A slewing bearing's inner race, 490 mm in bore radius with a 1 mm chamfer at the bottom, is bolted to the flat steel top of a 7.6 t rotor. The rotor's axis passes through every tilt up to 45 degrees either side of level. The bolts' clamping carries the load; what's missing is something that puts the race on the rotor's axis within 0.1 mm before they are tightened. Measured from that axis, motor magnets fill the top out to 470 mm. Sensors pass 20 mm above the seat. Our grinder takes 0.5 mm at most. Fifteen a year.

Only a ring 20 mm wide is free between magnets and race. Turning a lip on the rotor's top would mean machining away the whole seat around it, so the lip is a separate ring: S355 bar rolled to a circle, welded on, then turned and ground outside in place. Grinding alone would make it true to the seat only if the welded ring were round within 0.5 mm of stock, and it isn't: a ring nearly a metre across warps by more than that in rolling and welding. A 16 mm bar would keep low spots that the grinder never reaches, and the race could sit more than 0.1 mm off the axis. So the bar is 20 mm wide, and the welded ring is turned in place from 494.4 to 490.4 mm outside radius, which leaves the grinder its 0.5 mm.

The finished outside radius is 489.92 mm, which leaves 0.08 to the race's bore. The inside is at 474.4, so the ring stands 4.4 mm clear of the magnets and is 15.5 wide: the 20 mm bar less 4 mm turned off and 0.5 ground off.

It is 8 mm high. That guides the race well past its 1 mm chamfer and stays 12 mm under the sensors. It has no holes, because the bolts carry the load and the ring only locates.

The model, in FreeCAD:

```python
"""Centring ring."""

import FreeCAD as App
import Part
from FreeCAD import Vector

SEAT_STOCK = 0.5
SPIGOT = 8
SPIGOT_PLAY = 0.08
OBLIQUE_RACES = (490, 560, 562, 640)
CENTRING_R = OBLIQUE_RACES[0] - SPIGOT_PLAY
CENTRING_BAR, TURNING_STOCK = 20, 4         # the welded ring warps by more than the grinder takes, so it is turned in place first
CENTRING_BORE = CENTRING_R + SEAT_STOCK + TURNING_STOCK - CENTRING_BAR


def ring(r0, r1, z0, z1):
    base = Vector(0, 0, z0)
    return Part.makeCylinder(r1, z1 - z0, base).cut(Part.makeCylinder(r0, z1 - z0, base))


def make_centring_ring():
    return ring(CENTRING_BORE, CENTRING_R, 0, SPIGOT)


result = make_centring_ring()
Part.show(result)
```
